- Job: forms the battery opening of a round drone body, and holds the lid and its seal. 50 a year.
- Datum: the body's upright axis and the shell's rim plane, z = 0, up positive. Angles count from the drone's front, anticlockwise seen from above.
- Shell: its inside has radius 97.8 mm at the rim and 101.7 mm at z = -7.
- Battery: lifts out through the opening; greatest radius 85.3 mm.
- Lid: underside at z = 0.5, spigot radius 86.4 mm. Three lugs at 60°, 180° and 300° reach radius 90.5 mm, span ±6°, and have their tops at z = -2. The lid enters turned by +20° and locks at 0°.
- Two spring noses on the lid reach radius 88 mm; locked, they stand at 97° and 263°.
- Seal: foam ring, mean radius 94.5 mm, 3 mm wide and 3 mm thick, under a 0.25 mm film. It works at 2 mm and pushes the lid up with 45 N.
- Outdoors, in rain and dust.

The ring has to lock, seal and bond in a few millimetres of height, with pockets that differ round the circle. Printed PA12 gives all that in one piece without a mould.

- The mouth is 174 mm across, which lets the battery past and guides the lid's spigot with 0.6 mm all round.
- A 2 mm lip overhangs the lugs. Each carries about 15 N of the seal's 45 N.
- Three gaps in the lip, 13° wide, let the lugs in at +20°. Blocks beneath stop the lid at both ends of its turn.
- The seal lies in a groove 3.6 mm wide whose floor is at z = -1.75. With the film and the lid at z = 0.5, that leaves the foam its 2 mm.
- Small notches with 45° flanks take the spring noses, so the lid clicks when locked and still turns back by hand.
- A thin skirt follows the shell's inside and gives the glue a joint 7 mm high.

CAD program (CadQuery, mm):

```python
"""Lid ring. Heights here count from 78 mm below the shell's rim plane: z = 78 is the brief's z = 0."""

import math
import cadquery as cq

FOAM_ROOM = 2
BODY_R, EQUATOR, UPPER_ARC, SKIN = 120, 2, 150, 1.3
RIM_Z = 78
LAP = 5
SEAL_W = 3
LID_GAP = 0.5
MOUTH_R, RING_T, LID_SEAL_R = 87, 2, 94.5
LUG_R, LUG_HALF, LUG_T, LID_TWIST = 90.5, 6, 2.5, 20  # twist lock
FINGER_NOSE = 7
DETENT = 1
SLIP_T = 0.25  # the lid turns on a PTFE film: under the seal's 45 N that takes 0.4 N m, the lugs 1.0 and the fingers 0.9, in all 12 N for each hand at the rim


def arc_block(r0, r1, z0, z1, start, end):
    return (
        cq.Workplane("XZ")
        .polyline([(r0, z0), (r1, z0), (r1, z1), (r0, z1)])
        .close()
        .revolve(end - start, (0, 0, 0), (0, 1, 0))
        .rotate((0, 0, 0), (0, 0, 1), start)
    )


def body_radius(z, inset=0):
    return BODY_R - UPPER_ARC + math.sqrt((UPPER_ARC - inset) ** 2 - (z - EQUATOR) ** 2)


def body_form(z0, z1, inset=0):
    """The bulged body between two heights, inset from its skin."""
    middle = (z0 + z1) / 2
    return (
        cq.Workplane("XZ")
        .moveTo(body_radius(z0, inset), z0)
        .threePointArc((body_radius(middle, inset), middle), (body_radius(z1, inset), z1))
        .lineTo(0, z1)
        .lineTo(0, z0)
        .close()
        .revolve(360, (0, 0, 0), (0, 1, 0))
        .rotate((0, 0, 0), (0, 0, 1), 180)
    )


LUGS = (60, 180, 300)
LUG_TOP = RIM_Z - RING_T
LID_SEAL_Z = RIM_Z + LID_GAP - SLIP_T - FOAM_ROOM
NOSES = (90 + FINGER_NOSE, 270 - FINGER_NOSE)  # the angles of the noses of the lid's two spring fingers, clear of the battery's widest part, which faces aft


def detent(angle, z0, z1, play=0):
    """A finger's nose, or with play its notch in the ring: both flanks lie at 45 degrees."""
    root, tip, half = MOUTH_R - 1, MOUTH_R + DETENT + play, 0.5 + play / 2
    flank = [(root, half + tip - root), (tip, half)]
    return (
        cq.Workplane("XY", origin=(0, 0, z0))
        .polyline([*flank, *[(r, -y) for r, y in flank[::-1]]])
        .close()
        .extrude(z1 - z0)
        .rotate((0, 0, 0), (0, 0, 1), angle)
    )


bottom = cq.Workplane("XY", origin=(0, 0, LUG_TOP - LAP))
seal_groove = (
    cq.Workplane("XY", origin=(0, 0, LID_SEAL_Z))
    .circle(LID_SEAL_R + SEAL_W / 2 + 0.3)
    .circle(LID_SEAL_R - SEAL_W / 2 - 0.3)
    .extrude(FOAM_ROOM)
)

ring = (
    body_form(LUG_TOP - LAP, RIM_Z, SKIN + 0.05)
    .cut(body_form(LUG_TOP - LAP, LID_SEAL_Z - 1.5, 2 * SKIN))
    .cut(bottom.circle(LUG_R + 1.3).extrude(LAP))
    .cut(bottom.circle(MOUTH_R).extrude(LAP + RING_T))
    .cut(seal_groove)
)
for nose in NOSES:  # where the lid is locked, and where it lifts off
    ring = ring.cut(detent(nose, LUG_TOP, RIM_Z, 0.2)).cut(detent(nose + LID_TWIST, LUG_TOP, RIM_Z, 0.6))
for lug in LUGS:
    ring = (
        ring.union(arc_block(MOUTH_R + 0.5, LUG_R + 2.5, LUG_TOP - LUG_T, LUG_TOP, lug - LUG_HALF - 3, lug - LUG_HALF))
        .union(arc_block(MOUTH_R + 0.5, LUG_R + 2.5, LUG_TOP - LUG_T, LUG_TOP, lug + LID_TWIST + LUG_HALF, lug + LID_TWIST + LUG_HALF + 3))
        .cut(arc_block(MOUTH_R - 1, LUG_R + 0.8, LUG_TOP, RIM_Z, lug + LID_TWIST - LUG_HALF - 0.5, lug + LID_TWIST + LUG_HALF + 0.5))
    )

result = ring
```
